A hand tool's lower handle ends in a painted steel channel, and the user squeezes it with up to 650 N. It needs a covering.

- The channel is 2 mm sheet, 21 mm wide, open upward. Its back turns from flat to round between 106 and 134 mm behind the tool's pivot; from there it is 12 mm deep with a 10 mm outside radius. From 86 mm behind the pivot the channel's edges fall towards the tip at 2.3°, and the round back runs parallel to them.
- The tail ends 191 mm behind the pivot, with its upper corner rounded to 18 mm.
- The covering may start anywhere from 95 mm behind the pivot, and must take the width of a hand, about 85 mm.
- Fingers wrap over the channel's open edges, so these must not cut.
- It must not slide or twist off, with greasy hands or in the cold.
- 50,000 a year, from a shop that moulds.

The edges of the sheet are what hurts, so the covering has to wrap them. I mould a TPE skin straight onto the tail, over the outside, around the rims and down the inside. Gripping both faces and wrapping the sheet's end, it cannot twist on the handle. A pushed-on sleeve would cover the outside only and could creep off.

Wrapping alone would still let the skin be dragged off the end of the tail. TPE does not bond to paint by itself, and from 134 mm back the channel keeps one section, so only the change from flat to round near the cuff would hold the soft skin back. I therefore ask the channel's designer for three 6 mm holes through its back, 145, 160 and 175 mm behind the pivot, pierced before it is painted; the TPE fills them and ties the inside of the skin to the outside.

The skin is 1.1 mm thick at the rims, enough to soften the edge without making the handle bulky. It starts 102.5 mm behind the pivot and ends just past the tip, so it is about 90 mm long. The lips over the sheet's edges are rounded to 1.5 mm and the front cuff to 0.8 mm, so fingers meet no sharp step. One degree of draft on the sides lets it leave the mould.

CAD program (FreeCAD, mm):

```python
"""Grip of the lower handle, here called the body. x runs back from the pivot, z up from the outside of the channel's flat back."""

from math import cos, radians, sin, tan

import FreeCAD as App
import Part
from FreeCAD import Vector

EDGE = 0.5
SHEET = 2
BEND = 1  # inside radius, in thicknesses
BODY_W, BODY_DEPTH, BODY_SAG = 21, 12.5, 1.5  # sag: of the tail's round back past the flat one
TAPER_X, TIP_X, TIP_R, SPLAY = 86, 191, 18, 2.3
BLEND = [(106, 0, 0), (110, 0, 0.1), (114, 0, 0.4), (118, 0.1, 0.6), (122, 0.4, 0.5), (126, 0.8, 0.2), (130, 0.97, 0), (134, 1, 0)]  # x, roundness, swell
CHEEK_H = 32.5
GRIP_X, SKIN, LIP_R, CUFF_R, DRAFT = 102.5, 1.1, 1.5, 0.8, 1
KEY_D, KEYS_X = 6, (145, 160, 175)  # holes through the body's back, which the grip fills


def edge_height(depth, x):
    """Of a handle's wall, where it tapers."""
    return depth - (x - TAPER_X) * tan(radians(SPLAY))


def side(front, grow=0):
    """A side outline, right across a handle."""
    depth, tip = BODY_DEPTH + grow, TIP_X + grow
    corner = Vector(tip, 0, edge_height(depth, tip))
    points = [(front, -TIP_R), (front, edge_height(depth, front)), (tip, corner.z), (tip, -TIP_R), (front, -TIP_R)]
    outline = Part.makePolygon([Vector(x, -BODY_W, z) for x, z in points])
    block = Part.Face(outline).extrude(Vector(0, 2 * BODY_W, 0))
    edge = min(block.Edges, key=lambda e: (e.CenterOfMass - corner).Length)
    return block.makeFillet(TIP_R + grow, [edge])


def u_section(x, width, radius, z, draft):
    """The outline of a channel across x, its back at z."""
    top = CHEEK_H + 10
    low, high = (width / 2 + (h - BODY_DEPTH) * tan(radians(draft)) for h in (z, top))
    run = radius * tan(radians(90 - draft) / 2)  # from the sharp corner to the ends of its arc
    middle = radians(90 + draft) / 2
    half = [
        (low - run, z),
        (low - run + radius * cos(middle), z + radius - radius * sin(middle)),
        (low + run * sin(radians(draft)), z + run * cos(radians(draft))),
        (high, top),
    ]
    right = [Vector(x, y, h) for y, h in half]
    left = [Vector(x, -y, h) for y, h in half]
    curves = [
        Part.LineSegment(left[0], right[0]),
        Part.Arc(right[0], right[1], right[2]),
        Part.LineSegment(right[2], right[3]),
        Part.LineSegment(right[3], left[3]),
        Part.LineSegment(left[3], left[2]),
        Part.Arc(left[2], left[1], left[0]),
    ]
    return Part.Face(Part.Wire([c.toShape() for c in curves]))


def merged(shape):
    """The shape with its flush faces joined, the flat sides of a loft included."""
    unify = Part.ShapeUpgrade.UnifySameDomain(shape, True, True, True)
    unify.build()
    return unify.shape()


def form(inset=0, draft=0):
    """The solid within a handle's outer face, moved in by inset: flat back, blend, round tail."""
    flat, full = (BEND + 1) * SHEET - inset, BODY_W / 2 - EDGE - inset
    blend = [
        u_section(x, BODY_W - 2 * inset, flat + part * (full - flat), inset - part * BODY_SAG - swell, draft)
        for x, part, swell in BLEND
    ]
    front = Vector(GRIP_X - 10 - BLEND[0][0], 0, 0)
    back = Vector(1, 0, -tan(radians(SPLAY))) * (TIP_X - BLEND[-1][0] + 10)
    solid = Part.makeLoft([section.OuterWire for section in blend], True, False, False, 8)
    solid = merged(solid.fuse(blend[0].extrude(front)))
    return merged(solid.fuse(blend[-1].extrude(back)))


def make_body():
    """The body's tail, which the grip covers, with the holes that hold the grip lengthwise."""
    body = form().cut(form(SHEET)).common(side(TAPER_X))
    for x in KEYS_X:
        body = body.cut(Part.makeCylinder(KEY_D / 2, TIP_R + BODY_DEPTH, Vector(x, 0, -TIP_R)))
    return body


def middle_normal(face):
    """The normal halfway along both of a face's parameters."""
    u0, u1, v0, v1 = face.ParameterRange
    return face.normalAt((u0 + u1) / 2, (v0 + v1) / 2)


def skin():
    """The outside of a grip, which covers both faces of its handle."""
    grip = form(-SKIN, DRAFT).cut(form(SHEET + SKIN, DRAFT)).common(side(GRIP_X, SKIN))
    rims = [
        f for f in grip.Faces
        if abs(middle_normal(f).y) < 1e-6 and f.CenterOfMass.x > GRIP_X + 1 and f.BoundBox.ZMax > BODY_DEPTH / 2
    ]
    edges = [e for f in rims for e in f.Edges]
    lips = [e for e in edges if sum(e.isSame(other) for other in edges) == 1 and e.CenterOfMass.x > GRIP_X + 1]
    grip = grip.makeFillet(LIP_R, lips)
    cuff = min(grip.Faces, key=lambda f: f.CenterOfMass.x)
    return grip.makeFillet(CUFF_R, cuff.Edges)


result = skin().cut(make_body())
Part.show(result)
```
